A hydraulic cylinder closes each tine of a scrap grapple through a pin held by two side plates. This is the right-hand one. The datum is the pin's axis and the tine's middle plane.
- The pin is 35 mm in diameter and presses on this plate with up to 63 kN, mostly downward.
- The tine's backbone is 38.1 mm thick. Its edge passes 46 mm from the pin; its outer edge lies 47 mm outboard at 200 mm below the pin.
- The tine's shell is a cylinder of 305 mm outside radius, centred 348 mm inboard and 227 mm below.
- The cylinder's eye, 37 mm wide, swings between the two plates.
- A guard tab hangs on the pin, 45.4 mm from the middle plane.
- Both holes must line up after welding. Needed: 200 a year.

Lying flat on the backbone, the plate leaves 38.1 mm between the pair, so the 37 mm eye fits without spacers. With 25.4 mm of S355 its outer face is 44.5 mm from the middle, just inside the guard tab. The pin then bears with 63 kN / (35 × 25.4), or 71 MPa.

The outline is plasma cut. An ear of 41 mm radius leaves 23.5 mm of steel round the hole. From there one arm runs to the shell and ends in an arc that fits it, and a long tail runs down the backbone to 200 mm below the pin, in line with the main push. A hollow of 110 mm radius joins the two.

Over its last 105 mm the tail is milled at 11° down to 5 mm, so that it passes its force into the backbone gradually and doesn't end in a thick step.

The hole is finished after welding, with a piloted core drill through both plates.

The part in CadQuery (millimetres):

```python
"""Right cheek."""

import math
import cadquery as cq

PLATE_25 = 25.4
WELD_GAP = 0.2  # where a cut edge lies on a round face
EDGE_BREAK = 0.4
ROD_PIN = (508, 613)
SHELL_CENTRE, SHELL_R = (160, 386), 305
CHEEK_EAR_R, CHEEK_TOP, CHEEK_BOTTOM = 41, 44, 21
CHEEK_TAIL, CHEEK_TAIL_W, CHEEK_HOLLOW_R = (555, 413), 9, 110
CHEEK_TAPER, CHEEK_TAIL_T = 11, 5  # the tail thins out into the spine
PIN_D = 35


def polar(r, angle, centre=(0, 0)):
    return (centre[0] + r * math.cos(math.radians(angle)), centre[1] + r * math.sin(math.radians(angle)))


def tangent_point(point, centre, r, side):
    """Where a line from point touches a circle; side 1 lies anticlockwise of the point, seen from the centre."""
    toward = math.atan2(point[1] - centre[1], point[0] - centre[0])
    return polar(r, math.degrees(toward + side * math.acos(r / math.dist(point, centre))), centre)


def seen_from(origin, *points):
    return [(p[0] - origin[0], p[1] - origin[1]) for p in points]


TAIL_END = seen_from(ROD_PIN, CHEEK_TAIL)[0]


def cheek_outline():
    """About the rod pin."""
    centre = seen_from(ROD_PIN, SHELL_CENTRE)[0]
    root = [polar(SHELL_R + WELD_GAP, a, centre) for a in (CHEEK_TOP, (CHEEK_TOP + CHEEK_BOTTOM) / 2, CHEEK_BOTTOM)]
    heel = (TAIL_END[0] - CHEEK_TAIL_W, TAIL_END[1])
    upper, outer = tangent_point(root[0], (0, 0), CHEEK_EAR_R, -1), tangent_point(TAIL_END, (0, 0), CHEEK_EAR_R, 1)
    return (
        cq.Workplane("XY")
        .moveTo(*root[0])
        .threePointArc(root[1], root[2])
        .radiusArc(heel, CHEEK_HOLLOW_R)
        .lineTo(*TAIL_END)
        .lineTo(*outer)
        .threePointArc(polar(CHEEK_EAR_R, 45), upper)
        .close()
    )


def make_right_cheek():
    """It lies on the spine with z = 0."""
    plate = (
        cheek_outline()
        .extrude(-PLATE_25)
        .faces(">Z")
        .workplane(origin=(0, 0, 0))
        .hole(PIN_D)
        .edges(cq.selectors.RadiusNthSelector(0))
        .chamfer(EDGE_BREAK)
    )
    taper_length = (PLATE_25 - CHEEK_TAIL_T) / math.tan(math.radians(CHEEK_TAPER))
    taper = (
        cq.Workplane("YZ")
        .polyline([
            (TAIL_END[1], -CHEEK_TAIL_T),
            (TAIL_END[1], -PLATE_25),
            (TAIL_END[1] + taper_length, -PLATE_25),
        ])
        .close()
        .extrude(200, both=True)
    )
    return plate.cut(taper)


result = make_right_cheek()
```
